A robot's voice comes from a small speaker at the rear corner of its head. This part mounts the speaker in the head's wall and guards it. Datum: outside of the wall z = 0; z outward.

- Wall: 2.4 thick, with a round hole of 23.8, in a flat facet 30 wide.
- Speaker: 20 across, rim 2.2 thick, magnet 4 deep in all. It faces outward, its front at z = 3, and its cone needs free air ahead of it.
- It goes into the cap from behind, and the two are then fitted to the head from outside. Glue is allowed.
- Fingers must not reach the cone.
- It stands proud of the head, so it is hit in falls.
- Quantity: 100 a year.

A grille, a seat and a spigot can be one turned-looking piece, so I print it in PLA with the grille flat on the bed, in 0.1 mm layers, which keeps the small holes clean.

The spigot is 23.4 mm across and as long as the wall is thick. It leaves 0.2 mm all round for glue. A 26 mm head covers the hole's edge and fits the 30 mm facet.

From behind, a 20.4 mm bore takes the speaker and ends at z = 3, where its rim rests. Ahead of that the bore narrows to 17 mm for another 1 mm, so the cone has air in front of it.

The grille is 1.5 mm thick, with 19 holes of 2.4 mm: one in the middle, then rings of 6 and 12. Together they open 19 × 4.5 = 86 mm², over a third of the 17 mm bore, and a fingertip doesn't pass. The outer edge is bevelled 1.5 mm against knocks.

CAD program (OpenSCAD, mm):

```openscad
// Speaker cap.

$fn = 96;

WALL = 2.4;
PLAY = 0.2;
SPEAKER_D = 20;
CAP_D = 26;
CAP_HIGH = 5.5;
CAP_CHAMFER = 1.5;
CAP_SPIGOT = 23.4;
SPEAKER_SEAT = 3;
GRILLE = [[3.5, 6], [7, 12]];  // radius and count of each ring of holes
GRILLE_HOLE = 2.4;
eps = 0.01;

module body() {
    hull() {
        cylinder(d = CAP_D, h = CAP_HIGH - CAP_CHAMFER);
        cylinder(d = CAP_D - 2 * CAP_CHAMFER, h = CAP_HIGH);
    }
    translate([0, 0, -WALL])
        cylinder(d = CAP_SPIGOT, h = WALL + 1);
}

module grille_hole() {
    cylinder(d = GRILLE_HOLE, h = CAP_HIGH + eps);
}

module grille() {
    grille_hole();
    for (ring = GRILLE, i = [0 : ring[1] - 1])
        rotate([0, 0, i * 360 / ring[1]])
            translate([ring[0], 0, 0])
                grille_hole();
}

difference() {
    body();
    translate([0, 0, -WALL - eps])
        cylinder(d = SPEAKER_D + 2 * PLAY, h = WALL + SPEAKER_SEAT + eps);
    cylinder(d = SPEAKER_D - 3, h = CAP_HIGH - 1.5);
    grille();
}
```
